- Where tool cables enter the back of a robot's wrist, they must pass into a turning sleeve without chafing, and grease from the gears around it must stay inside.
- x runs along the sleeve from the wrist centre. The housing wall is at x = -44, 7 mm thick, with a 28 mm H7 hole and two M3 threads on a 37 mm circle; a 46 mm spot face surrounds it.
- The sleeve is 18 mm outside and 15 mm inside. It ends at x = -25 and turns at up to 90 rpm.
- Seal: a bought lip seal 18 x 24 x 4 mm, to run on the sleeve.
- Within 14 mm of the sleeve's axis, gear teeth reach back to x = -17.
- No load beyond the cables' own. 400 a year.

Cables rub here, so I choose acetal: it is slippery, needs no grease and turns cleanly from rod. Everything is round, so one turned piece with two drilled holes does the whole job.

A 3 mm collar, 45 mm across, sits on the spot face and takes the two screws. From it a 27.94 mm spigot reaches through the wall to x = -20, 3 mm short of the room the gear teeth need. Its end has a 24 mm seat, 4 mm deep, for the lip seal, which thus runs on the last few millimetres of the sleeve.

Behind the seal a short 19 mm chamber gives the sleeve's end 0.5 mm of room all round and 1 mm in length, so the two never touch. From there the bore is 15 mm, the same as the sleeve's, so the cables meet no narrower place. The mouth flares to 19 mm where they enter.

The bore's end at the chamber is rounded to 1 mm. Just there the cables twist between the guide and the turning sleeve, and a square edge can chafe them.

The part in FreeCAD (millimetres):

```python
"""Wrist cable guide."""

import math
import FreeCAD as App
import Part
from FreeCAD import Vector

CLEARANCE = {3: 3.4, 4: 4.5, 5: 5.5, 6: 6.6, 8: 9, 12: 13.5}
GUIDE_X, GUIDE_END, GUIDE_D, GUIDE_COLLAR, GUIDE_SEAL = -44, -20, 28, 45, (18, 24, 4)
GUIDE_ROUND = 1


def polar(radius, degrees):
    return radius * math.cos(math.radians(degrees)), radius * math.sin(math.radians(degrees))


def ring(circle, count, start=0):
    """Points on a bolt circle."""
    return [polar(circle / 2, start + 360 * k / count) for k in range(count)]


def half_section(*profile):
    """A half section of (radius, height) points, ready to revolve about z."""
    points = [Vector(r, 0, z) for r, z in profile]
    return Part.Face(Part.makePolygon(points + points[:1]))


GUIDE_SCREWS = ring(GUIDE_COLLAR - 8, 2)


def guide_profile():
    """It leads tool cables into the turning sleeve, and carries the lip seal that shuts the gear room there.
    z = 0 under its collar, at x = -44 in the wrist; z runs out of the wrist, against x."""
    r, end, (sleeve, seal, width) = GUIDE_D / 2 - 0.03, GUIDE_X - GUIDE_END, GUIDE_SEAL
    clear, bore = sleeve / 2 + 0.5, sleeve / 2 - 1.5
    return ([(r - 0.5, end), (r, end + 0.5), (r, 0), (GUIDE_COLLAR / 2, 0), (GUIDE_COLLAR / 2, 3)],
            [(seal / 2 + 0.4, end), (seal / 2, end + 0.4), (seal / 2, end + width), (clear, end + width), (clear, end + width + 2), (bore, end + width + 2), (bore, 1), (bore + 2, 3)])


outside, bore = guide_profile()
guide = half_section(*outside, *bore[::-1]).revolve(Vector(0, 0, 0), Vector(0, 0, 1), 360)

# The bore's inner end, where the cables twist against it
circles = [e for e in guide.Edges if isinstance(e.Curve, Part.Circle)]
inner_end = min(circles, key=lambda e: (round(e.Curve.Radius, 3), e.Curve.Center.z))
guide = guide.makeFillet(GUIDE_ROUND, [inner_end])

screws = [Part.makeCylinder(CLEARANCE[3] / 2, 5, Vector(x, y, -1)) for x, y in GUIDE_SCREWS]
result = guide.cut(screws)
Part.show(result)
```
